A gearmotor inside a sealed tub drives a track outside it. This part carries the drive shaft's inner bearing and keeps water out where the shaft leaves. Quantity: 600 a year, two per robot.

All distances are outward from the tub wall's outer face, on the shaft's axis:
- The gearbox's 40 mm boss stands 3 mm proud through a 40.3 mm hole. Four M5 threads on a 52 mm circle, at 45 degrees, lie behind the 2 mm wall.
- A shaft coupling, 28 across, turns between 4 and 30.
- Lip seal 20 x 35 x 7, from 32 to 39.
- Ball bearing 15 x 32 x 9, from 42 to 51.
- The track pulley starts at 59, and the nearest rail is 45 mm from the axis.

The track loads this bearing with up to 350 N across the shaft. Hose water and grit reach the outside.

Boss, seal and bearing must share one axis, so this is a turned part. 6061-T6 bar is light and takes an anodised finish, and 350 N asks little of it.

A 40 mm bore, 3.5 deep, centres the housing on the gearbox's boss with 0.5 mm to spare at its end. Behind it a 35 mm bore clears the coupling and seats the seal. A web with a 28 mm hole, from 39 to 42, stops the bearing from the other side, and a circlip groove holds it in. The body is 42 mm across and ends at 55, which leaves 4 mm to the pulley.

The flange is 66 mm across and 8 thick. A step of 61 mm diameter and 1.2 mm height leaves room for a 1.5 mm O-ring, squeezed by a fifth. It lies outside the four screws, so water can't reach their holes from the joint. It could still run in under their heads, so each M5 cap screw gets a bonded seal, 5.7 x 10 x 1. On the 52 mm circle these seals just reach the 42 mm body, so the corner between body and flange is turned no rounder than 0.3 mm.

CAD program (CadQuery, mm):

```python
"""Drive housing. Centred on the gearbox's boss, with an O-ring against the tub outside its screws; holds the lip seal and the inner bearing."""

import cadquery as cq

TUB_X = 185
TRACK_MOTOR = dict(d=60, gear=72, length=195, boss=(40, 5), circle=52, first=45, shaft=(14, 30), key=(5, 20, 2))
HOUSING_FLANGE, HOUSING_T, HOUSING_D, HOUSING_L, HOUSING_WEB, HOUSING_SPIGOT = 66, 8, 42, 55, 28, (61, 1.2)
SEAL, SEAL_X, BEARING_X = (20, 35, 7), 217, 227
B6002 = (15, 32, 9, 20.4)
CLIP32 = (33.7, 1.2, 3.2)
LEAD = 0.3
CLEAR = {3: 3.4, 4: 4.5, 5: 5.5, 6: 6.6, 8: 9, 10: 10.5}

boss, seal_end, bearing = TRACK_MOTOR["boss"][0], SEAL_X + SEAL[2] - TUB_X, BEARING_X - TUB_X
clip = bearing + B6002[2]
clip_end = clip + CLIP32[1] + 0.1

# Half section, with a lead-in on every outer corner
outside = [
    (HOUSING_SPIGOT[0] / 2 - LEAD, 0),
    (HOUSING_SPIGOT[0] / 2, LEAD),
    (HOUSING_SPIGOT[0] / 2, HOUSING_SPIGOT[1]),
    (HOUSING_FLANGE / 2 - LEAD, HOUSING_SPIGOT[1]),
    (HOUSING_FLANGE / 2, HOUSING_SPIGOT[1] + LEAD),
    (HOUSING_FLANGE / 2, HOUSING_T - LEAD),
    (HOUSING_FLANGE / 2 - LEAD, HOUSING_T),
    (HOUSING_D / 2, HOUSING_T),
    (HOUSING_D / 2, HOUSING_L - LEAD),
    (HOUSING_D / 2 - LEAD, HOUSING_L),
]
inside = [
    # bearing seat with the clip's groove
    (B6002[1] / 2 + LEAD, HOUSING_L),
    (B6002[1] / 2, HOUSING_L - LEAD),
    (B6002[1] / 2, clip_end),
    (CLIP32[0] / 2, clip_end),
    (CLIP32[0] / 2, clip),
    (B6002[1] / 2, clip),
    (B6002[1] / 2, bearing),
    # web between bearing and seal
    (HOUSING_WEB / 2 + LEAD, bearing),
    (HOUSING_WEB / 2, bearing - LEAD),
    (HOUSING_WEB / 2, seal_end + LEAD),
    (HOUSING_WEB / 2 + LEAD, seal_end),
    # seal bore and the gearbox's boss
    (SEAL[1] / 2, seal_end),
    (SEAL[1] / 2, 3.5 + LEAD),
    (SEAL[1] / 2 + LEAD, 3.5),
    (boss / 2, 3.5),
    (boss / 2, LEAD),
    (boss / 2 + LEAD, 0),
]
housing = cq.Workplane("XZ").polyline(outside + inside).close().revolve(360, (0, 0, 0), (0, 1, 0))

track_bolts = (
    cq.Workplane("XY")
    .polarArray(TRACK_MOTOR["circle"] / 2, TRACK_MOTOR["first"], 360, 4)
    .circle(CLEAR[5] / 2)
    .extrude(HOUSING_T)
)

result = housing.cut(track_bolts)
```
